A camera mast stands at the front of a rover's deck, which is only 2 mm thick, and its load must be spread. From the mast's axis, with x forward, the deck takes M4 screws at x −52 and +11 mm, y ±70 mm; the front pair reaches the body's frame. The body, deck and all, ends 23 mm ahead of the axis. The mast's foot is 78 mm across and 6.5 mm thick, with four M5 × 12 screws from above on a 68 mm circle, at 45° to the axes. A 14 mm hole in the deck at x −10 mm lets a cable through. The mast weighs 2 kg, with its centre about 150 mm up, and jolts reach 2 g. One a year.

At 2 g the mast tips with 2 × 2 × 9.81 × 0.15 = 5.9 N m. A 2 mm deck would flex under that and shake the cameras. A flat 5052 plate, 102 × 160 × 6 mm, carries the moment out to four widely spaced screws, two of them in the frame. Across the cable hole it sees only 7 MPa, so it is stiff rather than strong.

The thickness follows from the mast's screws: after the 6.5 mm foot, 5.5 mm of each is left, and a 6 mm plate tapped M5 takes it all without a nut below. The plate runs 40 mm ahead of the axis, just enough to support the foot's 39 mm radius, and 62 mm back, 10 mm beyond the rear screws. Its front 17 mm overhang the body, and there the plate alone carries the foot.

The outline is laser-cut with 4 mm corners and the small holes are drilled. A 14 mm hole continues the deck's for the cable.

CAD program (FreeCAD, mm):

```python
"""Mast plate."""

import math

import FreeCAD as App
import Part
from FreeCAD import Vector

MAST_X = 262
CLEAR = {2.5: 2.9, 3: 3.4, 4: 4.5, 5: 5.5, 6: 6.6, 8: 9}  # ISO 273 medium
BODY_L = 570
PANEL_T = 2
IN_X = BODY_L / 2 - PANEL_T
GAUGE = 10
CROSS_SCREWS_Y = (-70, 70)
MAST_PLATE, MAST_PLATE_T, MAST_REAR_SCREWS = (-62, 40, 160), 6, -52
COLUMN_PCD = 68
MAST_CABLE_X = -10


def ring(pcd, count, start=0):
    """Points of a bolt circle."""
    return [(pcd / 2 * math.cos(a), pcd / 2 * math.sin(a)) for a in (math.radians(start + 360 * k / count) for k in range(count))]


def span(size, middle=0):
    return (middle - size / 2, middle + size / 2)


def plate(x, y, t, r=2):
    box = Part.makeBox(x[1] - x[0], y[1] - y[0], t, Vector(x[0], y[0], 0))
    corners = [e for e in box.Edges if e.BoundBox.ZLength > t / 2]
    return box.makeFillet(r, corners)


def pierce(shape, t, *holes):
    """Holes through a plate of thickness t: (diameter, points) for each size."""
    return shape.cut([Part.makeCylinder(d / 2, t, Vector(x, y, 0)) for d, points in holes for x, y in points])


FRONT_SCREWS = [(IN_X - GAUGE, y) for y in CROSS_SCREWS_Y]
MAST_SCREWS = [(MAST_X + MAST_REAR_SCREWS, y) for y in CROSS_SCREWS_Y]
MAST_PLATE_SCREWS = [(x - MAST_X, y) for x, y in MAST_SCREWS + FRONT_SCREWS]

foot = plate(MAST_PLATE[:2], span(MAST_PLATE[2]), MAST_PLATE_T, 4)
foot = pierce(foot, MAST_PLATE_T, (CLEAR[4], MAST_PLATE_SCREWS), (5, ring(COLUMN_PCD, 4, 45)), (14, [(MAST_CABLE_X, 0)]))

result = foot
Part.show(result)
```
